Two bent steel hoops guard the tail of a camera car, and this cross member ties them together near the top.
- Hoops: 10 mm tube with a 2.5 mm wall, one on each side of the car's centre plane.
- Where they meet this member, 106 mm behind the rear axle and 213 mm above the floor, their centre lines are 37.6 mm from the centre plane.
- There the hoops slope down toward the rear at 21°, and they lean apart toward their feet by 6.3° each.
- A knock or a grab puts up to 300 N on the middle.
- The joints must stay firm for the car's life.
- Stones, rain and scratches; 100 a year.

The hoops are steel and the joint is permanent, so the rung is S235 tube, TIG welded at both ends and powder coated together with them.

At 8 mm outside it is thinner than the hoops, so each end can be coped to sit round the 10 mm tube with a weld all the way round. The copes are cut in a jig and tilted slightly, because the hoops lean; square copes would leave a gap on one side.

The wall is 1.5 mm. Taken as freely supported over the 65 mm between the hoops, 300 N gives 300 × 65 ÷ 4 = 4,900 N mm. Divided by 42.6 mm³, that is 115 MPa, half the steel's yield. The blank is 68.2 mm long, and is sawn, coped and drilled once. The hole is a vent: the welds shut the bore at both ends, and without it the hot air inside would blow through the last one as it closes. It is 2 mm wide and in the underside, 10 mm from one end where the bending is small, and is stopped with a drop of sealant after coating.

CAD program (build123d, mm):

```python
"""Top rung, drawn about its own middle: x to the car's rear, y across the car, z up."""

from math import atan2, degrees, radians, tan
from build123d import *

GUARD_D = 10
GUARD_TOP_Y = 36
GUARD_LOW_Y = 51
GUARD_TOP_Z, GUARD_LOW_Z, GUARD_KNEE_X, GUARD_BACK_X, GUARD_SLOPE = 228, 92, 67, 151, 21
GUARD_LEAN = degrees(atan2(GUARD_LOW_Y - GUARD_TOP_Y, GUARD_TOP_Z - GUARD_LOW_Z))
RUNG_D, RUNG_WALL, RUNG_SLOPE_X, RUNG_DROP = 8, 1.5, 106, (65, 94)
VENT_D, VENT_IN = 2, 10  # lets hot air out during welding; its distance from the blank's end


def frame(origin, z, x=None):
    return Location(Plane(origin=origin, x_dir=x, z_dir=z))


GUARD_FALL = tan(radians(GUARD_SLOPE))
RUNGS = {"Top rung": frame((RUNG_SLOPE_X, 0, (GUARD_KNEE_X - RUNG_SLOPE_X) * GUARD_FALL), (-1, 0, GUARD_FALL)),  # where each meets a hoop, with z along the tube
         "Middle rung": Pos(GUARD_BACK_X, 0, -RUNG_DROP[0]), "Low rung": Pos(GUARD_BACK_X, 0, -RUNG_DROP[1])}


def hoop_place(s):
    """x is measured from the rear axle and z from the floor; the hoops lean apart toward their feet."""
    return Pos(0, s * GUARD_TOP_Y, GUARD_TOP_Z) * Rot(s * GUARD_LEAN, 0, 0)


def copes(name):
    """The two hoops, as they pass the ends of a rung that lies along y."""
    x, _, z = (hoop_place(1) * RUNGS[name]).position
    return [Pos(-x, 0, -z) * hoop_place(s) * RUNGS[name] for s in (1, -1)]


name = "Top rung"
half_l = round(copes(name)[0].position.Y - 3.5, 1)

with BuildPart() as rung:
    with BuildSketch(Plane.XZ):
        Circle(RUNG_D / 2)
        Circle(RUNG_D / 2 - RUNG_WALL, mode=Mode.SUBTRACT)
    extrude(amount=half_l, both=True)
    with Locations(*copes(name)):
        Cylinder(GUARD_D / 2, 2 * RUNG_D, mode=Mode.SUBTRACT)
    with Locations((0, half_l - VENT_IN, -RUNG_D / 2)):
        Cylinder(VENT_D / 2, RUNG_D, mode=Mode.SUBTRACT)  # through the lower wall only

result = rung.part
```
